In the wet nose of a robotic mower, this part holds the battery under the chassis and guides the bumper; 30,000 are needed a year. In mm, with x aft from the front axle, y sideways and z up from the ground: the chassis floor is at z 126, with screw bosses at x -48, y ±24 and ±66; the shell is screwed on at x -150, y ±118, z 141; the 0.98 kg pack (78 x 120 x 52, centred on x -96) hangs in a strap screwed up at y ±70, z 110, and sees 25 g; a hatch closes from below at z 62 with screws at x -128 and -52, y ±84. The bumper's 2.5 plate, top at z 109.4, slides 10 aft in slots at least 8.5 wide at x -188, y 0 and x -140, y ±154, and takes 150 N; its springs push aft against x -178 at y ±32, sensor boards sit at z 130 over x -176, y ±112, and a 10 x 18 grommet passes the leads at x -47, y 45.

Many fixing points at six levels suit a single moulding. I choose PP-GF30, which is stiff and takes up hardly any water. A 3 mm plate lies against the chassis floor, and an open-bottomed bay hangs from it. The bay's walls have draft on both faces, so they taper from about 3.2 mm at the plate to 2 mm at the rim.

Six ribs locate the pack fore and aft with 0.1 mm of play at their roots. At 25 g the pack pulls with 240 N, which goes straight up two bosses into the plate.

Each bumper post is 12 mm across and steps down to an 8 mm neck, 3.1 mm high. The 2.5 mm bumper plate therefore slides with 0.6 mm of play once a washer is screwed on. A push of 150 N, 15 mm below the plate, gives about 14 MPa at the post's root. The posts and hatch bosses are cored from above, which keeps thick lumps out of the moulding.

The model, in CadQuery:

```python
"""Battery box."""

import math
import cadquery as cq

BUMPER_TOP = 109.4
BUMPER_TRAVEL = 10
WALL = 2.5
PILOT4, CLEAR4, BOSS4 = 3.1, 4.4, 8  # 3.9 screws for plastics
PILOT3 = 2.3
BOSS3 = 6
PACK_HOLE = (10, 18)
FLOOR_Z = 126
NOSE_SCREWS, NOSE_SEAT_Z = [(-150, -118), (-150, 118)], 141
NOSE_PLATE = [(-202, 42, 20), (-176, 125), (-150, 170, 12), (-124, 170, 12), (-104, 96, 20), (-35, 92, 5)]
BAY, BAY_Z, BAY_SCREWS = (-140, -38, -81, 81, 6), 62, [(-48, y) for y in (-66, -24, 24, 66)]
HATCH_SCREWS = [(x, s * 84) for x in (-128, -52) for s in (-1, 1)]
PACK = (78, 120, 52)
PACK_X = -96
STRAP_Y = 70
STRAP_Z = 110
BUMPER_POSTS, BUMPER_SPRING_Y, BUMPER_SPRING = [(-188, 0), (-140, -154), (-140, 154)], 32, (-208, -178)
BUMPER_MAGNET = (-176, 112)
SENSOR_HOLES = [(-12, -5), (-12, 5)]
SENSOR_REACH = 13.5
BUMPER_SENSOR_Z = 130
PACK_GROMMET = (-47, 45)
SIDES = (-1, 1)


def tan(degrees):
    return math.tan(math.radians(degrees))


def both(half):
    """A whole outline from its +y half."""
    return [*half, *[(p[0], -p[1], *p[2:]) for p in reversed(half) if p[1]]]


def rect(x0, x1, y0, y1, r=0):
    return [(x0, y0, r), (x1, y0, r), (x1, y1, r), (x0, y1, r)]


def pad(x, y, long, wide, r=0):
    return rect(x - long / 2, x + long / 2, y - wide / 2, y + wide / 2, r)


def sided(points, side):
    return [(p[0], side * p[1], *p[2:]) for p in points]


def plan(points, z=0, grow=0):
    """The wire of an outline with rounded corners at height z, grown all round."""
    if sum(a[0] * b[1] - b[0] * a[1] for a, b in zip(points, [*points[1:], points[0]])) < 0:
        points = points[::-1]
    corners = []
    for k, p in enumerate(points):
        before, here, after = (cq.Vector(q[0], q[1], z) for q in (points[k - 1], p, points[(k + 1) % len(points)]))
        u, v = (here - before).normalized(), (after - here).normalized()
        turn = math.atan2(u.cross(v).z, u.dot(v))
        out = cq.Vector(u.y + v.y, -u.x - v.x, 0).normalized()
        here = here + out * (grow / math.cos(turn / 2))
        if len(p) > 2 and p[2]:
            r = max(p[2] + math.copysign(1, turn) * grow, 0.3)
            back_off = r * abs(math.tan(turn / 2))
            corners.append((here - u * back_off, here - out * math.copysign(r / math.cos(turn / 2) - r, turn), here + v * back_off))
        else:
            corners.append((here,))
    edges = []
    for corner, following in zip(corners, [*corners[1:], corners[0]]):
        if len(corner) > 1:
            edges.append(cq.Edge.makeThreePointArc(*corner))
        edges.append(cq.Edge.makeLine(corner[-1], following[0]))
    return cq.Wire.assembleEdges(edges)


def slab(points, root, tip, draft=1.0, grow=0):
    """An outline at height root, drawn to height tip and narrowing by its draft."""
    base = plan(points, root, grow)
    if not draft:
        return cq.Solid.extrudeLinear(base, [], cq.Vector(0, 0, tip - root))
    return cq.Solid.makeLoft([base, plan(points, tip, grow - abs(tip - root) * tan(draft))], True)


def peg(at, root, tip, d, draft=0.0):
    """A boss or a core pin, d across at its root."""
    place, way, high = cq.Vector(at[0], at[1], root), cq.Vector(0, 0, tip - root), abs(tip - root)
    if not draft:
        return cq.Solid.makeCylinder(d / 2, high, place, way)
    return cq.Solid.makeCone(d / 2, d / 2 - high * tan(draft), high, place, way)


def pegs(points, root, tip, d, draft=0.0):
    return [peg(p, root, tip, d, draft) for p in points]


def pilots(points, mouth, end, d):
    """Cored holes for screws that form their own thread."""
    return pegs(points, mouth, end, d, 0.6)


def bosses(points, root, tip, d, draft=0.7):
    """Bosses that are d across at their tips."""
    return pegs(points, root, tip, d + 2 * abs(tip - root) * tan(draft), draft)


def sensor_screws(x, y, side):
    """The screws of a sensor board whose Hall element lies at x, y."""
    return [(x - side * v, y + side * (u - SENSOR_REACH)) for u, v in SENSOR_HOLES]


def pack_hole(root, tip, grow=0, draft=0, at=PACK_GROMMET):
    return slab(pad(*at, *PACK_HOLE, PACK_HOLE[0] / 2 - 0.2), root, tip, draft, grow)


def group(solids):
    """Several solids on one workplane."""
    return cq.Workplane("XY").newObject(solids)


top, under, bay, wall = FLOOR_Z, FLOOR_Z - 3, rect(*BAY), 2.6
straps, sensor = [(PACK_X, s * STRAP_Y) for s in SIDES], [p for s in SIDES for p in sensor_screws(BUMPER_MAGNET[0], s * BUMPER_MAGNET[1], s)]
slide = BUMPER_TOP - WALL - 0.3
ribs = [slab(rect(PACK_X + s * (PACK[0] / 2 + 0.1), end, y - 1.2, y + 1.2), under + 1, under - 30, 0.6) for s, end in zip(SIDES, BAY) for y in (-45, -10, 10)]

# the hollow of the bay, less the strap bosses and the ribs that stand in it
room = (
    group([slab(bay, BAY_Z - 1, under, 0.6, -wall)])
    .faces(">Z").edges().fillet(wall / 2)
    .cut(group([*bosses(straps, top, STRAP_Z, BOSS4), *ribs]))
)

# the plate and the bay, with a rounded inside corner where they meet
box = (
    group([slab(both(NOSE_PLATE), top, under, 1)])
    .union(group([slab(bay, under + 1, BAY_Z, 0.6)]))
    .edges(cq.selectors.BoxSelector((BAY[0] - 1, BAY[2] - 1, under - 0.1), (BAY[1] + 1, BAY[3] + 1, under + 0.1)))
    .fillet(wall / 2)
    .union(group(bosses(HATCH_SCREWS, under + 1, BAY_Z, 8.6, 0.6)))
    .cut(room)
)

# bosses, posts, spring stops and stiffening ribs
box = box.union(group([
    *bosses(NOSE_SCREWS, top - 1, NOSE_SEAT_Z, 13.5, 1),
    *bosses(sensor, top - 1, BUMPER_SENSOR_Z, BOSS3),
    *bosses(sensor, under + 1, under - 3.5, BOSS3),
    *bosses(BUMPER_POSTS, under + 1, BUMPER_TOP + 0.3, 12),
    *bosses(BUMPER_POSTS, BUMPER_TOP + 1, slide, BOSS4, 0.6),
    *(slab(rect(BUMPER_SPRING[1], BUMPER_SPRING[1] + 3.4, s * BUMPER_SPRING_Y - 5, s * BUMPER_SPRING_Y + 5), under + 1, 99.5, 0.6, 0.2) for s in SIDES),
    *(slab(rect(BUMPER_SPRING[0] + BUMPER_TRAVEL + 3, BUMPER_SPRING[1] + 1, s * BUMPER_SPRING_Y - 1.1, s * BUMPER_SPRING_Y + 1.1), under + 1, 109, 0.6) for s in SIDES),
    *(slab(sided([(-172, 40), (-170, 39), (-128, 160), (-130, 161)], s), top - 1, top + 8, 0.6) for s in SIDES),
    *(slab(sided([(-132, 30), (-130, 29), (-108, 88), (-110, 89)], s), top - 1, top + 8, 0.6) for s in SIDES),
]))

# screw holes and the hole for the pack's cable
box = box.cut(group([
    *pegs(NOSE_SCREWS, under - 1, NOSE_SEAT_Z - 3, 9.6, 1),
    *pegs(NOSE_SCREWS, NOSE_SEAT_Z - 4, NOSE_SEAT_Z + 1, CLEAR4),
    *pilots(sensor, top + 4.5, top - 4.7, PILOT3 + 0.2),
    *pilots(BUMPER_POSTS, slide - 1, top + 1, PILOT4),
    *pegs(BUMPER_POSTS, top + 1, under - 2.5, 7.5, 2),
    *pilots(straps, STRAP_Z - 1, under + 1, PILOT4),
    *pilots(HATCH_SCREWS, BAY_Z - 1, BAY_Z + 14, PILOT4),
    *pegs(HATCH_SCREWS, top + 1, BAY_Z + 16, 5.4, 0.6),
    *pegs(BAY_SCREWS, under - 1, top + 1, CLEAR4),
    pack_hole(under - 1, top + 1),
    pack_hole(under, under - 2, 0.7, -2),  # with a flat seat for the grommet
]))

result = box
```
